Four wheels drive a 400 g toy robot over hard floors, two on each axle. I need the body that sits between axle and tyre. Take the end of the gearbox's sleeve as zero and measure outward.

The steel axle is 2 mm thick, knurled, and ends at 4.7 mm. The wheel is pushed on by hand press and must come to rest 0.2 mm clear of the sleeve without a gauge. The foot's shell is at 6.4 mm. The tyre is an elastic ring of 15.6 mm bore, 20 mm outside diameter and 4.5 mm width. It goes on from the outside, should be stretched by about 2.5 %, and must not creep inward against the gearbox.

The wheel passes on up to 30 mN·m and may carry 4 N. Production is 400,000 a year.

A blind bore sets the wheel's place. It is 4.5 mm deep, so when the axle meets its floor the inner face stands 0.2 mm off the sleeve. The bore is 1.97 mm, a light press in which the knurl bites, with a lead-in at the mouth.

The seat for the tyre is 16 mm across, which stretches the 15.6 mm ring by the 2.5 % asked for. A flange on the inner side, 17.6 mm across and 1 mm thick, stops the tyre from creeping toward the gearbox. It stays 1.2 mm below the tread and never touches the floor. The outer side has no flange, so the tyre slips on.

The body is injection moulded in ABS, 5.5 mm wide, which leaves 0.7 mm to the shell. Hub and rim, each about 1.4 mm thick, are joined by a 1.5 mm web. Both sides are hollow and taper a little, so the mould opens along the axle and no slides are needed.

CAD program (build123d, mm):

```python
"""Wheel. It is pressed on until the axle meets the floor of its bore, which sets its play beside the gearbox.
Its inner face is z = 0, which lies 0.2 mm outward of the sleeve's end, and z points outward."""

from build123d import *

PRESS = 0.06  # the axle is half this much larger than the bore; its knurl bites deeper
WHEEL_W = 5.5
RIM_D = 16
AXLE_D = 2
WHEEL_BORE = 4.5

r, bore = RIM_D / 2, AXLE_D / 2 - PRESS / 4
with BuildPart() as part:
    with BuildSketch(Plane.XZ):
        Polygon((1.3, 0), (2.4, 0), (2.5, 2), (r - 1.4, 2), (r - 1.3, 0), (r + 0.8, 0), (r + 0.8, 1), (r, 1), (r - 0.05, WHEEL_W - 0.3),
                (r - 0.3, WHEEL_W), (r - 1.3, WHEEL_W), (r - 1.4, 3.5), (2.5, 3.5), (2.4, WHEEL_W),
                (0, WHEEL_W), (0, WHEEL_BORE), (bore, WHEEL_BORE), (bore, 0.3), align=None)
    revolve(axis=Axis.Z)

result = part.part
```
